An optical encoder on a motor's end wall needs a carrier that holds its lamp on one side of a turning 66 mm glass disc and its circuit board on the other, true to the shaft. Measured from the wall, which has a 30 mm centring recess 2.5 mm deep and M4 threads on a 56 mm circle at 90 (straight up), 200 and 340 degrees, a 20 mm shaft passes through, the disc runs from 12 to 13.5 mm, and the 94 mm board rests at 19 mm, with M3 screws on an 86 mm circle at 90, 210 and 330 degrees and 3 mm pins on it at 0 and 170. The lamp, an infrared LED of 850 nm, 12 x 16 mm and 7.8 mm high with its lens, is centred 29.5 mm below the shaft and has two 1 mm leads that go round the outside to the board; stray light must be kept down at up to 90 °C, for 2,000 a year.

Everything that must be true to the shaft is round, so I turn a cup from aluminium 6061-T6 bar and anodise it black against stray light. The black must be coloured electrolytically with nickel salts: the usual organic dye looks black, but reflects much of the lamp's infrared.

A 29.95 mm pilot, 2 mm long, centres it in the wall. The cup is 94 mm outside and 19 mm high, which puts the board at its height. The 78 mm bore clears the disc by 6 mm and leaves an 8 mm rim for the M3 threads and the pins. The 21 mm centre hole clears the shaft.

The floor is 4 mm thick. A pocket 1 mm deep locates the lamp and brings the top of its lens to 10.8 mm, 1.2 mm under the disc. A 6.5 mm slot through the rim beside it lets the leads out and stays open at the top, so they are laid in, not threaded.

The wall's uneven screw angles are repeated in the floor, so the carrier fits one way only.

The part in CadQuery (millimetres):

```python
"""Optics carrier."""

import math
import cadquery as cq

SLIP = 0.05  # a pilot's clearance, off the inner piece
LEAD_IN = 0.5
CLEARANCE = {3: 3.4, 4: 4.5, 5: 5.5, 6: 6.6, 8: 9}
PITCH = {3: 0.5, 4: 0.7, 5: 0.8, 6: 1, 8: 1.25, 10: 1.5}
PIN_GRIP = 0.02
TAIL_HOLE = 21
CARRIER_PILOT_D = 30
CARRIER_PILOT = 2
CARRIER_D = 94
CARRIER_BORE = 78
CARRIER_FLOOR = 4
CARRIER_HEIGHT = 19
CARRIER_PCD = 56
CARRIER_ANGLES = (90, 200, 340)
CARRIER_THREAD = 4
BOARD_PCD = 86
BOARD_THREAD = 3
BOARD_TAP = 8
BOARD_PIN = (3, 8)
BOARD_PIN_DEPTH = 5.5
BOARD_PIN_ANGLES = (0, 170)
EMITTER_SIZE = (12, 16, 7)
EMITTER_R = 29.5
EMITTER_SUNK = 1
CARRIER_SLOT = 6.5
CARRIER_SILL = 5
BOARD_ANGLE = 90


def polar(radius, angle):
    return radius * math.cos(math.radians(angle)), radius * math.sin(math.radians(angle))


def bolt_circle(pcd, count, angle=0):
    return [polar(pcd / 2, angle + 360 * k / count) for k in range(count)]


def drill_depth(thread, tapped):
    return tapped + 2.5 * PITCH[thread]


CARRIER_HOLES = [polar(CARRIER_PCD / 2, angle) for angle in CARRIER_ANGLES]
BOARD_HOLES = bolt_circle(BOARD_PCD, 3, BOARD_ANGLE)
BOARD_PINS = [polar(BOARD_PCD / 2, angle) for angle in BOARD_PIN_ANGLES]


def round_piece(points):
    """A round piece, from its half section through points (radius, z)."""
    return cq.Workplane("XZ").polyline(points).close().revolve(360, (0, 0, 0), (0, 1, 0))


def blind_hole(d, depth, drill=None, drilled=None):
    """The room of a drilled hole that runs down from z = 0; with drill and drilled, d is a thread and depth its tapped length."""
    r, end = (drill or d) / 2, drilled or depth
    step = [(d / 2, -depth), (r, -depth)] if drill else []
    return round_piece([(0, 0), (d / 2, 0), *step, (r, -end), (0, -end - 0.6 * r)])


def tap_drill(thread):
    return round(thread - PITCH[thread] + 0.01, 1)


def tapped_hole(thread, depth):
    return blind_hole(thread, depth, tap_drill(thread), drill_depth(thread, depth))


PILOT_R = (CARRIER_PILOT_D - SLIP) / 2
CARRIER_SECTION = [
    (TAIL_HOLE / 2, -CARRIER_PILOT),
    (PILOT_R - LEAD_IN, -CARRIER_PILOT),
    (PILOT_R, -CARRIER_PILOT + LEAD_IN),
    (PILOT_R, 0),
    (CARRIER_D / 2 - LEAD_IN, 0),
    (CARRIER_D / 2, LEAD_IN),
    (CARRIER_D / 2, CARRIER_HEIGHT - LEAD_IN),
    (CARRIER_D / 2 - LEAD_IN, CARRIER_HEIGHT),
    (CARRIER_BORE / 2 + LEAD_IN, CARRIER_HEIGHT),
    (CARRIER_BORE / 2, CARRIER_HEIGHT - LEAD_IN),
    (CARRIER_BORE / 2, CARRIER_FLOOR),
    (TAIL_HOLE / 2, CARRIER_FLOOR),
]
EMITTER_POCKET = (EMITTER_SIZE[0] + 0.1, EMITTER_SIZE[1] + 0.1, 2)

carrier = (
    round_piece(CARRIER_SECTION)
    .copyWorkplane(cq.Workplane("XY", origin=(0, 0, CARRIER_FLOOR)))
    .pushPoints(CARRIER_HOLES)
    .hole(CLEARANCE[CARRIER_THREAD])
)

board_hole = tapped_hole(BOARD_THREAD, BOARD_TAP)
for x, y in BOARD_HOLES:
    carrier = carrier.cut(board_hole.translate((x, y, CARRIER_HEIGHT)))

pin_hole = blind_hole(BOARD_PIN[0] - PIN_GRIP, BOARD_PIN_DEPTH + 1)
for x, y in BOARD_PINS:
    carrier = carrier.cut(pin_hole.translate((x, y, CARRIER_HEIGHT)))

slot = (
    cq.Workplane("XY", origin=(0, -CARRIER_D, CARRIER_SILL))
    .box(CARRIER_SLOT, CARRIER_D, CARRIER_HEIGHT, centered=(True, False, False))
)
pocket = (
    cq.Workplane("XY", origin=(0, -EMITTER_R, CARRIER_FLOOR - EMITTER_SUNK))
    .box(EMITTER_POCKET[0], EMITTER_POCKET[1], EMITTER_SUNK, centered=(True, True, False))
    .edges("|Z")
    .fillet(EMITTER_POCKET[2])
)

result = carrier.cut(slot).cut(pocket)
```
